A spring-applied motor brake squeezes a lined disc between its armature and this fixed plate. Datum: the friction face on the motor axis.

- Lining: ring 40 outside, 26 inside, pressed on with 26 N; the brake's torque is 0.3 N m.
- Support: three posts, 8 mm across, at radius 25, 30°, 150° and 270°, touching the friction face's plane. M3 countersunk screws with 6.72 mm heads go through into them, and the heads must not stand proud.
- Three M4 screws with 7 mm heads, at radius 25, 90°, 210° and 330°, are put in and tightened past the plate after it is fixed.
- A hub 15 mm across turns in the middle.
- A cover 77.4 mm inside surrounds everything.
- It runs dry; 3,000 a year.

This is a flat ring with a good rubbing face, so I laser-cut it from S235 and grind both sides. Phosphating, left dry, protects it without oil on the lining.

The thickness is 3.5 mm. A countersink 6.9 mm across sinks the heads just below the surface and leaves 1.65 mm of plain hole under the cone.

For the M4 screws I cut three slots, 8.4 mm wide and open to the rim, so heads and key pass straight through. Their inner ends lie 20.8 mm from the axis, 0.8 mm outside the lining, which therefore rubs on an unbroken ring.

The bore is 18 mm: 1.5 mm clear of the hub all round, and well inside the lining's 26 mm. An outside diameter of 62 mm leaves 2.5 mm of steel beyond the countersinks and stays 7.7 mm off the cover.

CAD program (CadQuery, mm):

```python
"""Brake plate."""

from math import cos, radians, sin
import cadquery as cq


def polar(radius, angle, about=(0, 0)):
    return (about[0] + radius * cos(radians(angle)), about[1] + radius * sin(radians(angle)))


SINK_D = 6.9
BRAKE_PLATE_T = 3.5
BRAKE_PLATE_D = 62
BRAKE_BORE = 18
POST_R = 25
POST_BORE = 3.2
POST_SLOT = 8.4
POST_ANGLES = (30, 150, 270)
MOUNT_ANGLES = (90, 210, 330)
POSTS = [polar(POST_R, a) for a in POST_ANGLES]


def slotted_disc(d, bore, angles, thickness):
    """A ring with an open slot at each angle, for an M4 screw's head."""
    slots = (
        cq.Workplane("XY")
        .polarArray(POST_R + 4, angles[0], 360, len(angles))
        .slot2D(8 + POST_SLOT, POST_SLOT)
        .extrude(thickness)
    )
    return cq.Workplane("XY").circle(d / 2).circle(bore / 2).extrude(thickness).cut(slots)


plate = (
    slotted_disc(BRAKE_PLATE_D, BRAKE_BORE, MOUNT_ANGLES, BRAKE_PLATE_T)
    .faces(">Z")
    .workplane(origin=(0, 0, BRAKE_PLATE_T))
    .pushPoints(POSTS)
    .cskHole(POST_BORE, SINK_D, 90)
)

result = plate
```
